Two cutter spindles of a mower are driven by separate V-belts from one double pulley, so the belts run at different levels. One pulley design should fit both spindles.

Interfaces, measured up from the upper bearing's top face:
- belt mid-planes at 18 mm on one spindle and 38 mm on the other;
- shaft 25 mm in diameter, ending at 55 mm, with an 8 × 7 × 40 key and an M10 end bolt with a 40 mm washer;
- bearing inner ring 33.6 mm across; the pulley must not touch the seal or outer ring.

Drive: section B belt, 17 × 11 mm, from a 112 mm pitch diameter at 3600 rpm. The cutters should turn at 2750 to 3000 rpm and take 24 N·m each. Quantity: 600 a year.

Since 18 + 38 = 56, a hub 56 mm long with its groove 18 mm from one end fits both spindles: upright on one, turned over on the other. It also stands 1 mm proud of the shaft, so the end washer clamps the pulley and not the shaft.

A pitch diameter of 140 mm gives 3600 × 112 / 140 = 2880 rpm. The groove has an included angle of 34° and is 15 mm deep, in a rim 24 mm wide.

Both ends of the 46 mm hub are turned down to 33 mm over 2 mm. Either end can therefore press on the bearing's inner ring without touching the seal. The keyway is broached right through, which also suits both ways up. Alone, though, it would leave a skin of only 0.2 mm at its corners and 0.7 mm at its middle inside the 33 mm ends, and the broach would tear it or push it out over the seal. Both ends therefore have a slot over the keyway, 8 mm wide and 2 mm deep, milled before broaching, that takes this skin away. At 24 N·m the key carries 1.9 kN.

The piece is nearly all turning, so I choose free-cutting steel. A casting would need a pattern and then the same bore, groove and keyway.

CAD program (OpenSCAD, mm):

```openscad
// Spindle pulley.

$fn = 240;

HOUSING_TOP = 241;
PULLEY_KEYWAY = [8, 15.8];
BELT_W = 17;
BELT_UP = 4.2;
BELT_FLANK = 17;
GROOVE_DEEP = 15;
BELT_Z = [279, 259, 308]; // belt mid-planes: left cutter, right cutter, and a third belt not used here; heights above the ground, like HOUSING_TOP, which is the upper bearing's top face
LARGE_PULLEY = 140;
PULLEY_W = 24;
PULLEY_LONG = 56;
eps = 0.01;

// The half section [r, z] of a turned piece, anticlockwise. Square outside corners are chamfered by edge.
module turned(points, edge = 0.5) {
    n = len(points);
    polygon([
        for (i = [0 : n - 1])
            let (
                p = points[i],
                u = points[(i + n - 1) % n] - p,
                v = points[(i + 1) % n] - p,
                square_outside = abs(u * v) < 1e-6 && cross(v, u) > 0
            )
            each square_outside
                ? [p + edge * u / norm(u), p + edge * v / norm(v)]
                : [p]
    ]);
}

// The section of a hub's keyway, DIN 6885, toward +x.
module keyway(w, to) {
    translate([0, -w / 2]) square([to, w]);
}

// A groove for section B, ISO 4183.
function groove(pitch_d, z) =
    let (
        top = pitch_d / 2 + BELT_UP,
        low = BELT_W / 2 - GROOVE_DEEP * tan(BELT_FLANK)
    )
    [
        [top, z - BELT_W / 2],
        [top - GROOVE_DEEP, z - low],
        [top - GROOVE_DEEP, z + low],
        [top, z + BELT_W / 2]
    ];

r = LARGE_PULLEY / 2 + BELT_UP;
z = BELT_Z[1] - HOUSING_TOP;
h = PULLEY_W / 2;
top = PULLEY_LONG;

module pulley() {
    difference() {
        rotate_extrude()
            turned([
                [12.5, 0], [16.5, 0], [16.5, 2], [23, 2], [23, z - h], [r, z - h],
                each groove(LARGE_PULLEY, z),
                [r, z + h], [23, z + h], [23, top - 2], [16.5, top - 2], [16.5, top], [12.5, top]
            ]);

        translate([0, 0, -eps])
            linear_extrude(top + 2 * eps)
                keyway(PULLEY_KEYWAY[0], PULLEY_KEYWAY[1]);

        // slots, 2 deep, that open the keyway through the 33 mm ends, where its skin would tear
        for (end = [0, top])
            translate([0, 0, end])
                linear_extrude(2 * 2, center = true)
                    keyway(PULLEY_KEYWAY[0], 17);
    }
}

pulley();
```
